A robot's elbow is open at the rear so that a belt drive and its wiring can be reached, and 300 covers a year are needed to close it against dust and knocks. About the forearm's axis, the opening's outline is 120 mm wide and runs from 64 mm below to 63 mm above, with the upper corners cut off by 18 mm; M4 threads, 9.5 mm deep, lie 47 mm to each side at heights +44 and −50. Out of that face stand a pulley hub with its shaft on the axis, by 8.5 mm, a motor shaft 38 mm below it, by 2 mm, and a cable clip, by 36 mm, which stays within 32 mm of the axis and from which four thin cables bend into the hollow drive shaft. The cables come to the clip from plugs inside the elbow, 37 mm above the axis.

Only the cables near the axis need depth, so the cover is a shallow pan with a dome. A flat-topped box of the full depth would be heavier and would catch on things as the elbow swings.

It is sand cast in A356 and painted. The skirt follows the housing's outline for 16 mm, a 10 mm bevel leads inward, and a round dome rises to 50 mm. The dome is 4.5 mm thick at its top, so its ceiling stands at 45.5 mm, above the 36 mm clip. The skirt's wall is about 5.5 mm.

Bosses fill the four corners behind the screws. Each hole is counterbored Ø9 and 14 deep, which leaves 12 mm under the head. An M4 × 20 then has 8 mm in its thread, and the head lies below the bevel. Only the joint face and the holes are machined, and the face gets liquid sealant against dust.

The model, in CadQuery:

```python
"""Rear cover. Its joint face lies on z = 0 and its dome rises along z, which is the forearm's axis; y points up."""

from math import copysign
import cadquery as cq

CLEARANCE = {2.5: 2.9, 3: 3.4, 4: 4.5, 5: 5.5, 6: 6.6, 8: 9, 10: 11, 14: 15.5}

COVER_WALL = 4.5
ELBOW_HALF = 60
ELBOW_TOP, ELBOW_BOTTOM, ELBOW_BEVEL = 63, -64, 18  # about the forearm's axis
REAR_SKIRT, REAR_BEVEL, REAR_DOME = 16, 10, [(47.4, 25), (43, 36, 10), (27, 50, 10), (0, 50)]
REAR_DOME_INSIDE = [(43, 10), (38.5, 33.5, 10), (24, 45.5, 10), (0, 45.5)]
REAR_BOLTS = [(y, z) for y in (-47, 47) for z in (44, -50)]


def outline(points):
    """A face through the corners (x, y); a third number rounds that corner."""
    corners = [p[:2] for p in points]
    sketch = cq.Sketch().polygon(corners + corners[:1])
    for x, y, radius in (p for p in points if len(p) == 3):
        sketch.vertices(cq.selectors.NearestToPointSelector((x, y, 0))).fillet(radius).reset()
    return sketch


def oblong(width, height, corner):
    return cq.Sketch().rect(width, height).vertices().fillet(corner).reset()


def spin(section):
    """Revolves the half section (radius, height) about z."""
    return cq.Workplane("XZ").placeSketch(outline(section)).revolve(360, (0, 0, 0), (0, 1, 0))


def rear_pot(levels):
    """The opening's outline, drawn in by a margin at each height."""
    bottom, top = ELBOW_BOTTOM + 0.6, ELBOW_TOP - 0.4
    right = [(ELBOW_HALF, bottom), (ELBOW_HALF, ELBOW_TOP - 1 - ELBOW_BEVEL), (ELBOW_HALF - ELBOW_BEVEL, top)]
    corners = right + [(-y, z) for y, z in right[::-1]]
    section = cq.Wire.makePolygon([cq.Vector(x, y, 0) for x, y in corners], close=True)
    wires = []
    for z, margin in levels:
        wire = section.offset2D(-margin, "intersection")[0] if margin else section
        wires.append(wire.moved(cq.Location((0, 0, z))))
    return cq.Workplane(obj=cq.Solid.makeLoft(wires, True))


def rear_cover_skin():
    pot = rear_pot([(0, 0), (REAR_SKIRT, 0.4), (REAR_SKIRT + REAR_BEVEL, REAR_BEVEL)])
    return pot.union(spin([(0, REAR_DOME[0][1]), *REAR_DOME]))


def rear_cover_room():
    """Holds the pulley hub, the shafts' ends and the bend of the four cables."""
    top = REAR_SKIRT + REAR_BEVEL
    room = rear_pot(
        [(0, COVER_WALL + 1), (REAR_SKIRT - 1.5, COVER_WALL + 1.6), (top - COVER_WALL, COVER_WALL + REAR_BEVEL - 1.5)]
    ).union(spin([(0, REAR_DOME_INSIDE[0][1]), *REAR_DOME_INSIDE]))
    boss = (
        cq.Workplane("XY")
        .placeSketch(
            oblong(26 - 2 * 0.8, 26 - 2 * 0.8, 7 - 0.8),
            oblong(26, 26, 7).moved(cq.Location((0, 0, top))),
        )
        .loft()
    )
    for y, z in REAR_BOLTS:
        room = room.cut(boss.translate((y + copysign(5, y), z + copysign(5, z), 0)))
    return room


cover = (
    rear_cover_skin()
    .cut(rear_cover_room())
    .copyWorkplane(cq.Workplane("XY", origin=(0, 0, REAR_SKIRT + REAR_BEVEL)))
    .pushPoints(REAR_BOLTS)
    .cboreHole(CLEARANCE[4], 9, 14)
)

result = cover
```
